A cast connector box stands on a milled pad on top of a motor, and the joint must keep out splashes and dust. Sizes are from the box's centre, x along the shaft.

- Box foot: 42 mm in x, 51 mm in y, corners R4, flat
- Opening for the leads: 35 × 32 mm, corners R3; it must stay clear
- Four M3 screws at x ±12.3, y ±22.3 mm
- Gap between the faces when tightened: 0.8 mm
- Warm metal, about 80 °C; some oil mist
- The box may come off for repair
- 20,000 a year

Both faces are flat, so a sheet gasket is enough: 1 mm NBR, squeezed by a fifth to fill the 0.8 mm gap. It resists oil mist and stands 80 °C. A steel-rule die cuts it in one stroke.

The outline follows the foot and the window follows the 35 × 32 mm opening. The sealing band is 3.5 mm wide along the two sides without screws.

A round hole at each screw would leave only 25.5 − 22.3 − 1.7 = 1.5 mm of rubber toward the edge, which would tear in cutting or handling. The screws therefore get open notches, 3.4 mm wide. An unbroken band of 20.6 − 16 = 4.6 mm remains between each notch and the window. The screws then stand outside the seal, so no water can enter along their threads.

The model, in build123d:

```python
"""Riser gasket."""

from build123d import *

CLEARANCE = {2: 2.2, 3: 3.4, 4: 4.5, 6: 6.6}
GASKET_T = 1.0
RISER_R = 3
FOOT = (42, 51)
FOOT_R = 4
FOOT_SCREWS = (24.6, 44.6)
RISER_ROOM = (35, 32)


def rounded_outline(corners):
    """A face through (x, y, radius) corners."""
    with BuildSketch() as sketch:
        with BuildLine():
            FilletPolyline(*[c[:2] for c in corners], radius=[c[2] for c in corners], close=True)
        make_face()
    return sketch.sketch


def riser_gasket_corners():
    """Open notches at the screws, where a hole would leave too thin a web."""
    x, y, at, notch = FOOT[0] / 2, FOOT[1] / 2, FOOT_SCREWS[0] / 2, CLEARANCE[3] / 2
    floor = FOOT_SCREWS[1] / 2 - notch
    edge = [(x, y, FOOT_R)]
    for middle in (at, -at):
        edge += [(middle + notch, y, 0.5), (middle + notch, floor, 1.5), (middle - notch, floor, 1.5), (middle - notch, y, 0.5)]
    edge += [(-x, y, FOOT_R)]
    return edge + [(-u, -v, r) for u, v, r in edge]


with BuildPart() as gasket:
    with BuildSketch():
        add(rounded_outline(riser_gasket_corners()))
        RectangleRounded(*RISER_ROOM, RISER_R, mode=Mode.SUBTRACT)
    extrude(amount=GASKET_T)

result = gasket.part
```
